A portal that tests mattresses needs the lower horizontal member of its front and rear beams, 80 a year. It spans 2,840 mm between two posts, each of which offers two M8 screws, 40 mm apart vertically and central in a 40 mm deep face. On its top stand two uprights, 440 mm either side of mid-span, each with two M8 threads 40 mm apart along the beam; a diagonal strut meets its underside near each end, held by one vertical M8 screw 266 mm from the post. Together the two beams carry a 130 kg moving assembly, relieved by 1,025 N up to 150 times a minute and pushed up by 1,960 N in a slow press, in a dry laboratory.

At 2,840 mm this can't go on a mill, so it is 40 x 80 slotted 6063 profile, sawn to length and drilled in a jig. I stand the 80 mm side upright, because the load is vertical.

The profile's two cores are 40 mm apart and 6.8 mm wide, the tapping size for M8. They take the posts' screws directly, with 26 mm of thread at each end. The struts need no holes: a nut in the lower slot takes each screw and allows adjustment.

Four 9 mm holes run up through the full 80 mm to the uprights. At the bottom each opens to 14 mm through the slot's lips only, so the screw's head sits on the slot floor, 12.2 mm inside the face. That leaves the underside flush.

CAD program (FreeCAD, mm):

```python
"""Lower chord. It runs along z from one end at z = 0, and x is up: its underside lies at x = -40."""

import FreeCAD as App
import Part
from FreeCAD import Vector

CELL = 40
WIDE = 2 * CELL
SLOT_OPEN, SLOT_LIP, SLOT_ROOM, SLOT_DEEP, SLOT_FLOOR = 8.2, 4.5, 20, 12.2, 13.2
PROFILE_WALL, PROFILE_CORNER, CORE_D = 1.8, 3, 6.8
CORE_THREAD, HEAD_WAY = 26, 14  # depth of M8 in a core; the hole that lets a screw's head into a slot
LENGTH = 3000
SPAN = LENGTH - 2 * WIDE
SPACER_X = 440
CLEAR = {3: 3.4, 4: 4.5, 5: 5.5, 6: 6.6, 8: 9, 10: 11, 12: 13.5}
UP = Vector(0, 0, 1)
DOWN = Vector(0, 0, -1)
SIDES = (-1, 1)


def on(z, points, way=UP):
    return [(Vector(x, y, z), way) for x, y in points]


def pair(dx, dy, at=(0, 0)):
    return [(at[0] + i * dx / 2, at[1] + i * dy / 2) for i in SIDES]


def drill(shape, spots, d, depth):
    """Holes from each spot's point into the part, against the way it faces."""
    return shape.cut([Part.makeCylinder(d / 2, depth, point, way * -1) for point, way in spots])


def rounded_bar(width, depth, radius, length, x=0, y=0):
    """A bar along z, centred on x and y, with its long edges rounded."""
    bar = Part.makeBox(width, depth, length, Vector(x - width / 2, y - depth / 2, 0))
    return bar.makeFillet(radius, [e for e in bar.Edges if e.BoundBox.ZLength > length / 2])


def polygon_bar(points, length):
    corners = [Vector(x, y, 0) for x, y in points]
    return Part.Face(Part.makePolygon(corners + corners[:1])).extrude(Vector(0, 0, length))


def profile_section(cells, length):
    """The extruded section, one or two cells wide along x, with slot 8 on every side of a cell."""
    half, width = CELL / 2, cells * CELL
    centres = [(k - (cells - 1) / 2) * CELL for k in range(cells)]
    knee = SLOT_DEEP - (SLOT_ROOM - SLOT_FLOOR) / 2
    flank = [(SLOT_OPEN / 2, 0), (SLOT_OPEN / 2, -SLOT_LIP), (SLOT_ROOM / 2, -SLOT_LIP), (SLOT_ROOM / 2, -knee), (SLOT_FLOOR / 2, -SLOT_DEEP)]
    slots = [(c, s * half, 90 - 90 * s) for c in centres for s in SIDES] + [(s * width / 2, 0, -90 * s) for s in SIDES]
    void = half - SLOT_ROOM / 2 - 2 * PROFILE_WALL

    slot = polygon_bar([(-u, v) for u, v in flank] + flank[::-1], length)
    cuts = [slot.rotated(Vector(0, 0, 0), UP, angle).translated(Vector(x, y, 0)) for x, y, angle in slots]
    cuts += [Part.makeCylinder(CORE_D / 2, length, Vector(c, 0, 0)) for c in centres]
    dx, dy = width - 2 * PROFILE_WALL - void, CELL - 2 * PROFILE_WALL - void
    cuts += [rounded_bar(void, void, 1, length, i * dx / 2, j * dy / 2) for i in SIDES for j in SIDES]
    if cells == 2:
        neck, waist = half - SLOT_ROOM / 2 - PROFILE_WALL, SLOT_DEEP
        side = [(neck, PROFILE_WALL - half), (neck, -10.4), (waist, -6.4), (waist, 6.4), (neck, 10.4), (neck, half - PROFILE_WALL)]
        cuts.append(polygon_bar(side + [(-u, -v) for u, v in side], length))
    return rounded_bar(width, CELL, PROFILE_CORNER, length).cut(cuts)


CORES = pair(CELL, 0)


def tapped_profile(length, cells=2):
    """A length of profile along z, with M8 in its cores at both ends."""
    cores = CORES if cells == 2 else [(0, 0)]
    return drill(profile_section(cells, length), on(length, cores) + on(0, cores, DOWN), 8, CORE_THREAD)


def edgewise(zs, side):
    """Mouths of holes through the profile's 80."""
    return [(Vector(side * CELL, 0, z), Vector(side, 0, 0)) for z in zs]


def connect(shape, mouths, through):
    """A screw passes the profile; its head lies on the slot's floor."""
    shape = drill(shape, mouths, CLEAR[8], through)
    return drill(shape, mouths, HEAD_WAY, SLOT_LIP + 1)


LOWER_CHORD_HOLES = edgewise([SPAN / 2 + s * SPACER_X + c for s in SIDES for c, _ in CORES], -1)

chord = tapped_profile(SPAN)
chord = connect(chord, LOWER_CHORD_HOLES, WIDE)

result = chord.removeSplitter()
Part.show(result)
```
